- Four of these hold two flat plates apart round a motor in a drone's camera mount. The lower plate carries the motor, the upper one a bearing on the same axis, so the plates must stay parallel and in line.
- The plates are 2 mm thick, with inner faces 27 mm apart.
- At each place both plates have two 3.2 mm holes, 26 mm apart. At two of the places there is also a 3.02 mm hole midway between them, for a 3 x 8 mm dowel that ends flush with the plate's outer face.
- The plates are 36 mm wide at the narrowest place.
- The plates pull apart with about 70 N in all during a 2 g pull-up.
- Mass counts, since it flies. 120 a year, all alike.

The 27 mm height sets how parallel the plates are, so the block is milled aluminium instead of a moulding. It is 34 mm long and 8 mm thick, which leaves 2.4 mm of metal round the outer sides of the two 3.2 mm bolt holes.

A 15 mm hole through the middle takes out 3.8 g of about 20 g. It leaves 6 mm above and below, exactly what an 8 mm dowel needs after passing through a 2 mm plate.

The dowel holes are reamed to 3 mm and open into the large hole, so no air is trapped when a dowel is pressed in. Every block gets them, though only two of the four use them: one part is simpler to stock than two.

The part in CadQuery (millimetres):

```python
"""Cage block. The front pair carry the dowels that line up both cage plates."""

import cadquery as cq

M3_CLEAR = 3.2
LEAD_IN = 0.3
BLOCK_H, BLOCK_HOLE_D = 27, 15
CAGE_DOWEL_D = 3
GRIP_L = 34
GRIP_W = 8
GRIP_BOLTS = 26


def bored_block(bore):
    """Lying flat, bored along z. It stands on its +y face; its two bolts run along y."""
    return (
        cq.Workplane("XY")
        .box(GRIP_L, BLOCK_H, GRIP_W)
        .edges("|Z").fillet(1)
        .faces(">Z").workplane(origin=(0, 0, 0)).hole(bore)
        .edges("%CIRCLE").edges(cq.selectors.RadiusNthSelector(-1)).chamfer(LEAD_IN)
        .copyWorkplane(cq.Workplane("XZ"))
        .rarray(GRIP_BOLTS, 1, 2, 1).circle(M3_CLEAR / 2).cutThruAll()
    )


block = (
    bored_block(BLOCK_HOLE_D)
    .copyWorkplane(cq.Workplane("XZ"))
    .circle(CAGE_DOWEL_D / 2).cutThruAll()
)

result = block
```
